- Rear half of a mannequin's plain head; it closes the head behind the neck drives and comes off for service.
- Datum: the neck's centre of motion; heights upward.
- It meets the face on an upright plane 14 mm in front of the datum. The face's edge is about 47, 59, 66, 70, 64 and 46 mm from the middle at heights −10, 25, 60, 96, 126 and 149 mm.
- The face has three M3 threads in that plane, open to the back: 42 mm either side at height 100, and in the middle at height 143.
- The neck is round, 64 mm across, and ends about 25 mm below the datum. The head nods and leans 25° each way, both at once.
- Must match the face in look; indoors; handled when dressing.
- Ten a year, with changes of shape between customers.

The shape is free-form, changes with the customer, and only ten are needed a year, so a mould is out. It is laser-sintered in PA12 with a 2.2 mm wall, then sanded and painted.

The edge follows the face's outline and butts against it. Three bosses, 11 mm across, run from that plane to the back of the head. In each, the screw's head sits on a 4 mm floor at the bottom of a 6.5 mm well, so all three are driven from behind and the face stays unbroken.

The opening for the neck is a rounded oblong, 80 mm wide at its top with 28 mm corners. It widens downward at the angle of the tilt, and the corners leave room for nod and lean together.

Flat oval ear pads make the head 146 mm wide.

The part in CadQuery (millimetres):

```python
"""Skull."""

import math
import cadquery as cq

WALL = 2.2
HEAD_ROWS = [(-49, 7, -66, -52, 2), (-46, 20, -77, -32, 2), (-33, 34, -86, 2, 2.1), (-10, 48, -91, 38, 2.2), (25, 59, -95, 58, 2.2), (60, 66, -97, 70, 2.2),
             (96, 70, -97, 76, 2.2), (126, 64, -88, 66, 2.1), (149, 46, -66, 44, 2), (163, 23, -37, 16, 2), (166, 5, -16, -6, 2)]


def row_at(rows, place):
    """The row at a fraction of the outline's length, on curves that pass through the given rows and never overshoot them."""
    steps = [math.hypot(b[0] - a[0], max(abs(v - u) for u, v in zip(a[1:4], b[1:4]))) for a, b in zip(rows, rows[1:])]
    rates = [[(v - u) / h for u, v in zip(a, b)] for a, b, h in zip(rows, rows[1:], steps)]
    slopes = [rates[0], *([2 * p * q / (p + q) if p * q > 0 else 0 for p, q in zip(a, b)] for a, b in zip(rates, rates[1:])), rates[-1]]
    starts = [sum(steps[:i]) for i in range(len(steps) + 1)]
    k = max(i for i in range(len(steps)) if i == 0 or starts[i] <= place * starts[-1])
    t, h = (place * starts[-1] - starts[k]) / steps[k], steps[k]
    return [(1 + 2 * t) * (1 - t) ** 2 * a + t * (1 - t) ** 2 * h * p + t * t * (3 - 2 * t) * b + t * t * (t - 1) * h * q for a, b, p, q in zip(rows[k], rows[k + 1], slopes[k], slopes[k + 1])]


def on_row(row, angle):
    z, half, front, back, n = row
    c, s = math.cos(angle), math.sin(angle)
    r = (abs(c) ** n + abs(s) ** n) ** (-1 / n)
    return cq.Vector(half * r * c, (front + back) / 2 + (back - front) / 2 * r * s, z)


def ring(rows, place, inset=0.0, count=32):
    """A closed curve round the skin, or inset from it along its normals."""
    row, below, above = (row_at(rows, place + d) for d in (0, -0.004, 0.004))
    points = []
    for k in range(count):
        angle = 2 * math.pi * (k + count // 8) / count
        around = on_row(row, angle + 0.02) - on_row(row, angle - 0.02)
        normal = around.cross(on_row(above, angle) - on_row(below, angle)).normalized()
        points.append(on_row(row, angle) - normal * inset)
    if place in (0, 1):
        level = sum(p.z for p in points) / count
        points = [cq.Vector(p.x, p.y, level) for p in points]
    return cq.Wire.assembleEdges([cq.Edge.makeSpline(points, periodic=True, parameters=list(range(count + 1)))])


def skin(rows, inset=0.0, rings=32):
    """The smooth solid through the rows; with an inset, the room inside its wall."""
    return cq.Workplane(obj=cq.Solid.makeLoft([ring(rows, k / (rings - 1), inset) for k in range(rings)]))


CLEARANCE = 3.4  # M3
CAP = 5.5  # ISO 4762: head
BOSS_FLOOR = 4
HEAD_SPLIT = -14
NECK_R = 34
NECK_NOD, NECK_LEAN = 25, 25
NECK_WAY = (NECK_R + 6, NECK_R + 7, 28)  # the opening under the head, at its top: half width, half depth, corner
EAR_AT, EAR_SIZE = (60, 10, 62), (26, 62, 13)
SKULL_BOLTS = [(-42, 100), (42, 100), (0, 143)]  # x, z


def bolt_cylinders(d, start, end):
    """Cylinders on the bolts' axes, between two distances behind the split."""
    return (
        cq.Workplane("XZ", origin=(0, HEAD_SPLIT + start, 0))
        .pushPoints(SKULL_BOLTS)
        .circle(d / 2)
        .extrude(start - end)
    )


def neck_way():
    """All that the neck sweeps while the head nods and leans; its corners are for both at once."""
    nod, lean = math.radians(NECK_NOD), math.radians(NECK_LEAN)
    (wide, deep, corner), sections = NECK_WAY, []
    for down in (0, 68):
        x, y = wide + down * math.tan(lean), deep + down * math.tan(nod) / math.cos(lean)
        section = cq.Sketch().rect(2 * x, 2 * y).vertices().fillet(corner)
        sections.append(section.moved(cq.Location(cq.Vector(0, 0, -2 - down))))
    return cq.Workplane("XY").placeSketch(*sections).loft(ruled=True)


x, y, z = EAR_AT
ears = (
    cq.Workplane("YZ", origin=(0, y, z))
    .slot2D(EAR_SIZE[1], EAR_SIZE[0], 80)
    .extrude(x + EAR_SIZE[2], both=True)
    .faces("<X or >X")
    .edges()
    .fillet(8)
)

behind_split = cq.Workplane("XZ", origin=(0, HEAD_SPLIT, 0)).rect(1000, 1000).extrude(-500)
room = skin(HEAD_ROWS, WALL).cut(bolt_cylinders(11, -1, 100))

shell = (
    skin(HEAD_ROWS)
    .intersect(behind_split)
    .union(ears)
    .cut(room)
    .cut(neck_way())
    # clearance holes, and wells for the heads
    .cut(bolt_cylinders(CLEARANCE, 0, BOSS_FLOOR))
    .cut(bolt_cylinders(CAP + 1, BOSS_FLOOR, BOSS_FLOOR + 100))
)

result = shell
```
